An operator, often gloved and using one hand, turns a valve's stem with this wheel, pulling up to 350 N at the rim; the stem needs up to 32 N m. The stem ends in a square of 12 mm across flats at its top, taken as zero, widening by 0.1 mm per mm downwards for 16 mm. Above it is an M12 thread from 3 to 16 mm, with a nut 10.8 mm high that pulls down with 10.4 kN. A fixed sleeve, 42.4 mm across, ends 18 mm below zero and must never be touched. Neighbouring pipes limit the diameter to 220 mm. Clockwise, seen from above, shuts the valve. The ways to open and shut must be readable. It stands in damp plant rooms, never touches the fluid and should be cheap; 3,000 a year.

Away from the fluid there is no call for stainless, so the wheel is ductile iron, sand cast and painted. Its sides draft at least 2 degrees from one parting.

The wheel is 200 mm across, which the pipes allow. The middle of the rim is 91.5 mm out, where 350 N gives the 32 N m that the stem can need. At 194 mm across it would be 88.5 mm out and give 31 N m, which is 1 N m short. Even if one spoke took the whole pull, the moment at the hub is then 350 × 70 mm = 24.5 N m, about 72 MPa in its 16 × 8 section. There are five.

The hub is 43 mm across and runs from 14 below zero to 3 above. That leaves 4 mm to the sleeve and full thread for the nut. Its square hole tapers like the stem's, from 13.4 to 11.7 mm, so the nut wedges it tight without play. A 12.2 mm pilot is drilled first to guide the broach.

Thirty shallow waves under the rim give gloved fingers a hold, and a raised double arrow on top marks the two ways to turn. The arrow alone wouldn't say which way shuts, so SHUT stands beyond its clockwise head and OPEN beyond the other, in letters 6 mm high, raised 1 mm like the arrow.

CAD program (CadQuery, mm):

```python
"""Handwheel."""

from math import radians, tan
import cadquery as cq

SQUARE = 12
SQUARE_TOP_Z = 308
TAPER = 0.1
WHEEL_D = 200
WHEEL_Z = 308
DRAFT = 2
RIM_W, RIM_UP, RIM_DOWN, WAVES, WAVE_R, WAVE_DEPTH = 17, 9, 5.5, 30, 25, 1.2
HUB_D, HUB_UP, HUB_DOWN = 43, 3, 14
SPOKES, SPOKE_W, SPOKE_T, DISH, CRANK_IN_R, CRANK_OUT_R, CRANK_BEND, SPOKE_EDGE = 5, 16, 8, 5, 39, 65, 30, 1.2
TURN_ARROW_AT, TURN_ARROW_ARC, TURN_ARROW_W, TURN_HEAD_L, TURN_HEAD_W, TURN_ARROW_RISE = 252, 18, 3, 9, 8, 1
PILOT_D = 12.2

# SHUT and OPEN: degrees from the arrow's middle to a word's, degrees from letter to letter, and the strokes' width
WORD_AT, LETTER_PITCH, LETTER_STROKE = 23, 4, 1.25
# Strokes on a grid of their own width, 4 wide and 5 high: left edge at the bottom and at the top, width, bottom, top
LEFT, RIGHT, STEM, SLANT = (0, 0, 1, 0, 5), (3, 3, 1, 0, 5), (1.5, 1.5, 1, 0, 5), (3, 0, 1, 0, 5)
LOW, MIDDLE, HIGH = (0, 0, 4, 0, 1), (0, 0, 4, 2, 3), (0, 0, 4, 4, 5)
LETTERS = {
    "S": (LOW, MIDDLE, HIGH, (3, 3, 1, 0, 3), (0, 0, 1, 2, 5)),
    "H": (LEFT, MIDDLE, RIGHT),
    "U": (LEFT, LOW, RIGHT),
    "T": (HIGH, STEM),
    "O": (LEFT, LOW, HIGH, RIGHT),
    "P": (LEFT, MIDDLE, HIGH, (3, 3, 1, 2, 5)),
    "E": (LEFT, LOW, MIDDLE, HIGH),
    "N": (LEFT, SLANT, RIGHT),
}


def turned(*outline):
    """The solid of revolution about Z of an outline of (diameter, z)."""
    return cq.Workplane("XZ").polyline([(d / 2, z) for d, z in outline]).close().revolve(360, (0, 0, 0), (0, 1, 0))


def letter(name):
    """A raised letter with draft, upright about Z, rooted 2 mm inside the rim."""
    solid = cq.Workplane("XY")
    for x_low, x_high, width, low, high in LETTERS[name]:
        outline = [(x_low, low), (x_low + width, low), (x_high + width, high), (x_high, high)]
        solid = solid.union(
            cq.Workplane("XY", origin=(0, 0, RIM_UP - 2))
            .polyline([((x - 2) * LETTER_STROKE, (y - 2.5) * LETTER_STROKE) for x, y in outline])
            .close()
            .extrude(2 + TURN_ARROW_RISE, taper=DRAFT)
        )
    return solid


def turn_arrow(r):
    """The raised double arrow on the rim, between the words SHUT and OPEN; about +X."""
    top, half = RIM_UP + TURN_ARROW_RISE, TURN_ARROW_W / 2
    half_top = half - RIM_UP / 2 * tan(radians(DRAFT))
    band = (
        cq.Workplane("XZ")
        .polyline([(r - half, top - RIM_UP / 2), (r + half, top - RIM_UP / 2), (r + half_top, top), (r - half_top, top)])
        .close()
        .revolve(TURN_ARROW_ARC, (0, 0, 0), (0, 1, 0))
        .rotate((0, 0, 0), (0, 0, 1), -TURN_ARROW_ARC / 2)
    )
    head = (
        cq.Workplane("XY", origin=(0, 0, RIM_UP / 2))
        .polyline([(r - TURN_HEAD_W / 2, 0), (r + TURN_HEAD_W / 2, 0), (r, TURN_HEAD_L)])
        .close()
        .extrude(RIM_UP / 2 + TURN_ARROW_RISE, taper=DRAFT)
        .rotate((0, 0, 0), (0, 0, 1), TURN_ARROW_ARC / 2 - 1)
    )
    marks = band.union(head).union(head.mirror("XZ"))
    # Clockwise shuts; the words are read from outside the rim
    for word, middle in (("SHUT", -WORD_AT), ("OPEN", WORD_AT)):
        for k, name in enumerate(word):
            turn = 90 + middle + (k - 1.5) * LETTER_PITCH
            marks = marks.union(letter(name).translate((0, -r, 0)).rotate((0, 0, 0), (0, 0, 1), turn))
    return marks


def wheel_outside():
    """About its parting; rim, hub and spokes have their draft from it."""
    r_out, r_in, lean = WHEEL_D / 2, WHEEL_D / 2 - RIM_W, tan(radians(DRAFT))
    r_mid, top = r_out - RIM_W / 2, (SPOKE_T - DISH) / 2
    rim = (
        cq.Workplane("XZ")
        .spline([(r_in, 0), (r_mid, RIM_UP), (r_out, 0)], tangents=[(1.3 * 2 * lean, 1.3), (1.3 * 2 * lean, -1.3)], scale=False)
        .spline([(r_out, 0), (r_mid + 3, -RIM_DOWN), (r_in, 0)], tangents=[(-0.1, -1), (-0.6, 1)])
        .close()
        .revolve(360, (0, 0, 0), (0, 1, 0))
    )
    # Finger waves under the rim
    wave = (
        cq.Workplane("YZ", origin=(-(RIM_W + 4) / 2, 0, WAVE_DEPTH - RIM_DOWN - WAVE_R))
        .circle(WAVE_R)
        .extrude(RIM_W + 4)
    )
    waves = cq.Workplane("XY").polarArray(r_mid, 180 / WAVES, 360, WAVES).eachpoint(lambda loc: wave.val().moved(loc))
    hub = turned((0, -HUB_DOWN), (HUB_D - 2 * HUB_DOWN * lean - 2, -HUB_DOWN), (HUB_D - 2 * (HUB_DOWN - 1) * lean, 1 - HUB_DOWN), (HUB_D, 0),
                 (HUB_D - 2 * (HUB_UP - 1) * lean, HUB_UP - 1), (HUB_D - 2 * HUB_UP * lean - 2, HUB_UP), (0, HUB_UP))

    crank = [(HUB_D / 4, top), (CRANK_IN_R, top), (CRANK_OUT_R, top + DISH), (r_mid - 1, top + DISH)]
    half = SPOKE_W / 2
    section = (
        cq.Workplane("YZ")
        .polyline([(half, 0), (half - 10 * lean, 10), (10 * lean - half, 10), (-half, 0), (10 * lean - half, -10), (half - 10 * lean, -10)])
        .close()
        .extrude(r_out)
    )
    spoke = (
        cq.Workplane("XZ", origin=(0, SPOKE_W, 0))
        .polyline([(r, z - SPOKE_T) for r, z in crank] + crank[::-1])
        .close()
        .extrude(2 * SPOKE_W)
        .edges("|Y")
        .filter(lambda e: CRANK_IN_R - 1 < e.Center().x < CRANK_OUT_R + 1)
        .fillet(CRANK_BEND)
        .intersect(section)
        .edges()
        .filter(lambda e: abs(e.Center().z) > 1 and e.BoundingBox().xlen > 1)
        .fillet(SPOKE_EDGE)
    )
    spokes = cq.Workplane("XY").polarArray(0, 0, 360, SPOKES).eachpoint(lambda loc: spoke.val().moved(loc))
    arrow = turn_arrow(r_mid).rotate((0, 0, 0), (0, 0, 1), TURN_ARROW_AT)
    return rim.cut(waves).union(hub).union(spokes).union(arrow)


def square_width(z):
    """Across the taper square's flats, at a height above the wheel's parting."""
    return SQUARE + TAPER * (SQUARE_TOP_Z - WHEEL_Z - z)


square = (
    cq.Workplane("XY", origin=(0, 0, -HUB_DOWN))
    .rect(square_width(-HUB_DOWN), square_width(-HUB_DOWN))
    .workplane(offset=HUB_DOWN + HUB_UP)
    .rect(square_width(HUB_UP), square_width(HUB_UP))
    .loft()
)
pilot = cq.Workplane("XY", origin=(0, 0, -HUB_DOWN - 1)).circle(PILOT_D / 2).extrude(HUB_DOWN + HUB_UP + 2)

result = wheel_outside().cut(square).cut(pilot)
```
